- Joins the pelvis of a humanoid robot to the two posts that hold it up. 30 a year.
- Datum: the point of the plate's top face under the middle of the hips; x right, y forward.
- Posts: 30 mm round, upright, at x ±148, y -172. They run on 32 mm above the top face.
- Under the plate, a square flange sits round each post, with four clearance holes for M6 at ±24 mm in x and y from the post's centre.
- The pelvis stands on the top face. Its flat underside has four M6 threads at x ±38, y ±29.
- Two upright 10 mm pins at x ±42, y -55 stand 8 mm above the top face.
- Load with the feet lifted: 690 N down at the datum, and 60 N down 514 mm ahead of it.
- Dry indoor use.

The load hangs ahead of the posts, so this is a plate in bending. I cut it from 15 mm 6061 by laser, then drill and tap it in a jig. Its outline is wide at the posts and narrows to a 100 mm tongue under the pelvis.

The tongue's weakest section runs through the two pins' holes, 55 mm behind the datum. The moment there is 690 × 55 + 60 × 569 = 72,000 N mm. Over (100 - 2 × 10) × 15²/6 = 3,000 mm³ that gives 24 MPa, well within 6061.

Between the posts a tapered window takes out metal. The post holes are 30.2 mm, so the plate slides down over both posts. The flanges' M6 screws come from below into threads through the full 15 mm; the pelvis's screws pass through 6.6 mm holes. The two pins are pressed into reamed holes.

The model, in build123d:

```python
"""Stand plate."""

import math
from build123d import *

METRIC = {2: (0.4, 2.4, 3.8, 4.4, 1.5), 2.5: (0.45, 2.9, 4.5, 5.2, 2), 3: (0.5, 3.4, 5.5, 6.2, 2.5), 4: (0.7, 4.5, 7, 7.6, 3),
          5: (0.8, 5.5, 8.5, 9.5, 4), 6: (1, 6.6, 10, 11, 5), 8: (1.25, 9, 13, 14.5, 6)}
TIGHT = -0.02
STAND_T = 15
STAND_SCREWS = [(x, y) for x in (-38, 38) for y in (-29, 29)]
STAND_PINS = ((-42, -55), (42, -55))
POST_X = 148
POST_Y = -172
POST_D = 30
COLLAR_EARS = 24
PIN_D = 10


def outline(*corners):
    """A face through corners (u, v) or (u, v, radius)."""
    points, ends, edges = [Vector(c[0], c[1]) for c in corners], [], []
    for k, corner in enumerate(corners):
        here = points[k]
        back, on = (points[k - 1] - here).normalized(), (points[(k + 1) % len(points)] - here).normalized()
        radius, half = corner[2] if len(corner) > 2 else 0, math.acos(max(-1, min(1, back.dot(on)))) / 2
        run = radius / math.tan(half)
        ends.append((here + back * run, here + (back + on).normalized() * (radius / math.sin(half) - radius), here + on * run))
    for k, (start, middle, end) in enumerate(ends):
        if (end - start).length > 1e-6:
            edges.append(Edge.make_three_point_arc(start, middle, end))
        if (ends[(k + 1) % len(ends)][0] - end).length > 1e-6:
            edges.append(Edge.make_line(end, ends[(k + 1) % len(ends)][0]))
    return Face(Wire(edges))


def both_sides(half):
    """A right half's corners, followed by their mirror images."""
    return [*half, *((-c[0], *c[1:]) for c in reversed(half))]


def along_z(sketch, z0, z1, mode=Mode.ADD):
    """Extrudes a sketch drawn in x and y."""
    extrude(Plane.XY.offset(z0) * sketch, z1 - z0, dir=(0, 0, 1), mode=mode)


CUT = Mode.SUBTRACT
UP, DOWN, FORE, AFT, RIGHT, LEFT = (Vector(v) for v in ((0, 0, 1), (0, 0, -1), (0, 1, 0), (0, -1, 0), (1, 0, 0), (-1, 0, 0)))


def facing(at, out, x=None):
    """A place whose z points along out: a screw's head, or a hole's mouth."""
    return Plane(origin=at, x_dir=x, z_dir=out).location


def bored(places, d, depth):
    with Locations(*places):
        Cylinder(d / 2, depth, align=(Align.CENTER, Align.CENTER, Align.MAX), mode=CUT)


def tapped(places, thread, depth, through=False):
    bored(places, thread, depth)
    if not through:
        bored(places, tap_drill(thread), depth + 2 * METRIC[thread][0])


def cleared(places, thread, depth, sunk=0):
    bored(places, METRIC[thread][1], depth)
    if sunk:
        bored(places, METRIC[thread][3], sunk)


def dowelled(places, d, depth, fit, through=False):
    """Reamed holes; the drill goes on past a blind one."""
    bored(places, d + fit, depth)
    if not through:
        bored(places, d - 0.2, depth + 0.5)


def tap_drill(thread):
    return 6.8 if thread == 8 else round(thread - METRIC[thread][0], 2)


def collar_screws(z, out):
    return [facing((side * POST_X + x, POST_Y + y, z), out) for side in (-1, 1) for x, y in flange_ears()]


def flange_ears():
    return [(a * COLLAR_EARS, b * COLLAR_EARS) for a in (-1, 1) for b in (-1, 1)]


with BuildPart() as plate:
    along_z(outline(*both_sides([(170, -208, 8), (192, -186, 8), (192, -150, 12), (118, -103, 15), (50, -84, 25), (50, 40, 10)])), -STAND_T, 0)
    along_z(outline(*both_sides([(74, -192, 6.5), (26, -112, 6.5)])), -STAND_T, 0, CUT)
    bored([Pos(side * POST_X, POST_Y, 0) for side in (-1, 1)], POST_D + 0.2, STAND_T)
    tapped(collar_screws(0, UP), 6, STAND_T, through=True)
    cleared([Pos(x, y, 0) for x, y in STAND_SCREWS], 6, STAND_T)
    dowelled([Pos(x, y, 0) for x, y in STAND_PINS], PIN_D, STAND_T, TIGHT, through=True)

result = plate.part
```
